- Job: the surface that a driver stands on, laid over a pressure-sensitive safety mat.
- Safety mat: 459 x 764 x 3 mm, live to its edges, on a steel deck. A foot anywhere on it must still be felt.
- Floor room: 466 mm between the front and rear walls and 770 mm between the side plates.
- Where the driver steps in, the side plates' top edges lie 6 mm above the deck. There should be no lip.
- Shoes bring in water, grit and some hydraulic oil.
- One per truck, 150 a year.

The safety mat is live to its edges, so the covering takes exactly its outline, 459 x 764 mm. A smaller sheet would leave the switch bare, and a larger one would rub on the walls. This leaves 3 mm at each side plate.

The deck's edges set the thickness. Of the 6 mm to the top of the side plates the switch takes 3, so a 3 mm sheet ends flush and nobody trips. A sheet this thin and soft also passes a foot's pressure on to the switch.

Nitrile rubber stands the oil. But under wet or oily shoes smooth rubber is slippery, so the sheet is bought with round studs moulded on its top, 18 mm across and 1 mm high on 2 mm of rubber. Water, oil and grit give way into the channels between them, and their edges hold a sole whichever way it slides. They stand 31 mm from centre to centre, so that a shoe always bears on several, and at 3 mm over all their tops end flush. A steel-rule die cuts the outline from sheet in one stroke and is cheap enough for 150 a year. It is laid to the pattern, so that the outer rows stay whole, 1 mm from the side edges, and a foot there still presses on the switch. The corners get a 10 mm radius, which the bent rule follows easily. There are no holes, because the mat is glued.

CAD program (build123d, mm):

```python
"""Mat."""

from build123d import *

HALF_WIDTH = 395
PLATE = 10
INSIDE = HALF_WIDTH - PLATE
BAY_REAR = 890
WALL_FACE = 424
MAT_T = 3  # over the studs
STUD = (18, 1)  # diameter, height; the sheet is bought with this non-slip pattern
STUD_PITCH, STUD_ROWS = 31, (15, 25)


def outline(corners, plane=Plane.XY):
    """A sketch through corners (u, v) or (u, v, radius)."""
    with BuildSketch(plane) as sketch:
        Polygon(*[p[:2] for p in corners], align=None)
        for p in corners:
            if len(p) > 2:
                fillet(sketch.vertices().sort_by_distance((p[0], p[1], 0))[0], p[2])
    return sketch.sketch


def rectangle(u0, u1, v0, v1, radius=0, plane=Plane.XY):
    return outline([(u, v, radius) if radius else (u, v) for u, v in ((u0, v0), (u1, v0), (u1, v1), (u0, v1))], plane)


thickness = MAT_T - STUD[1]

with BuildPart() as sheet:
    extrude(rectangle(WALL_FACE + 4, BAY_REAR - 3, 3 - INSIDE, INSIDE - 3, 10), thickness)
    with Locations(((WALL_FACE + 4 + BAY_REAR - 3) / 2, 0, thickness)):
        with GridLocations(STUD_PITCH, STUD_PITCH, *STUD_ROWS):
            Cylinder(STUD[0] / 2, STUD[1], align=(Align.CENTER, Align.CENTER, Align.MIN))

result = sheet.part
```
